- Front plate of a lifting head: it holds one end of the pin on which an 800 kg pane swings sideways, and the gear drive that swings it.
- Datum: the pin's axis. Pin 50 mm.
- Drive: centred 165 mm above, with a spigot of 104 mm, 20 mm long. Four M10 screws, 52 mm to each side, at 109 and 221 mm above the pin; they reach 17 mm in.
- The drive's pinion meshes with a gear on the pin, so the 165 mm must hold in the finished head.
- Top: meets a steel deck 250 mm above the pin, over a width of 140 mm.
- The swinging yoke turns 5 mm behind the plate.
- Loads: up to 19 kN on the pin from the pane; 36 kN from the gear at the drive and back at the pin.
- 200 a year.

The gear loads pin and drive with 36 kN in opposite directions, so both belong in one plate. It is 20 mm of S355: the drive's spigot fills it, and the screws' 17 mm stay inside, clear of the yoke behind. Even with both loads added, the pin presses on its hole with 55 kN / (50 × 20) = 55 MPa.

The outline is a 105 mm radius round the pin, with straight sides up to the deck's 140 mm. That leaves 80 mm of steel round the pin hole, about 30 mm beside the spigot hole, and 88 mm between the two holes.

The plate is laser-cut, and the four M10 holes are drilled and tapped. Welding to the deck would shift a finished centre distance, so the pin hole and the drive's seat are bored afterwards in one set-up.

The part in FreeCAD (millimetres):

```python
"""Front lug. The pin's axis is at y = -360, and the deck at y = -110; y is up, and z runs from the drive's flange toward the yoke."""

from math import acos, atan2, cos, hypot, sin

import FreeCAD as App
import Part
from FreeCAD import Vector

WRIST_DECK_Z = -110
WRIST_HALF = 70
SWING_Z, LUG_R, LUG_T = -360, 105, 20
SWING_MODULE = 5
PINION_TEETH = 18
SWING_TEETH = 48
SWING_DRIVE_Z = SWING_Z + SWING_MODULE * (PINION_TEETH + SWING_TEETH) / 2
SWING_SPIGOT_D = 104
SWING_DRIVE_BOLTS = [(y, SWING_DRIVE_Z + z) for y in (-52, 52) for z in (-56, 56)]
PINS = {"Swing pin": 50}


def holes(d, spots):
    """Holes right through the piece."""
    return [Part.makeCylinder(d / 2, LUG_T + 2, Vector(x, y, -1)) for x, y in spots]


def lug_face():
    """The round end about the pin, with tangents up to the corners of the deck."""
    rise = WRIST_DECK_Z - SWING_Z
    angle = atan2(rise, WRIST_HALF) - acos(LUG_R / hypot(WRIST_HALF, rise))
    x, y = LUG_R * cos(angle), SWING_Z + LUG_R * sin(angle)
    right, left = Vector(x, y, 0), Vector(-x, y, 0)
    deck_right = Vector(WRIST_HALF, WRIST_DECK_Z, 0)
    deck_left = Vector(-WRIST_HALF, WRIST_DECK_Z, 0)
    return Part.Face(Part.Wire([
        Part.Arc(left, Vector(0, SWING_Z - LUG_R, 0), right).toShape(),
        Part.LineSegment(right, deck_right).toShape(),
        Part.LineSegment(deck_right, deck_left).toShape(),
        Part.LineSegment(deck_left, left).toShape(),
    ]))


part = lug_face().extrude(Vector(0, 0, LUG_T))
part = part.cut(
    holes(PINS["Swing pin"], [(0, SWING_Z)])
    + holes(SWING_SPIGOT_D, [(0, SWING_DRIVE_Z)])
    + holes(10, SWING_DRIVE_BOLTS)
)

result = part
Part.show(result)
```
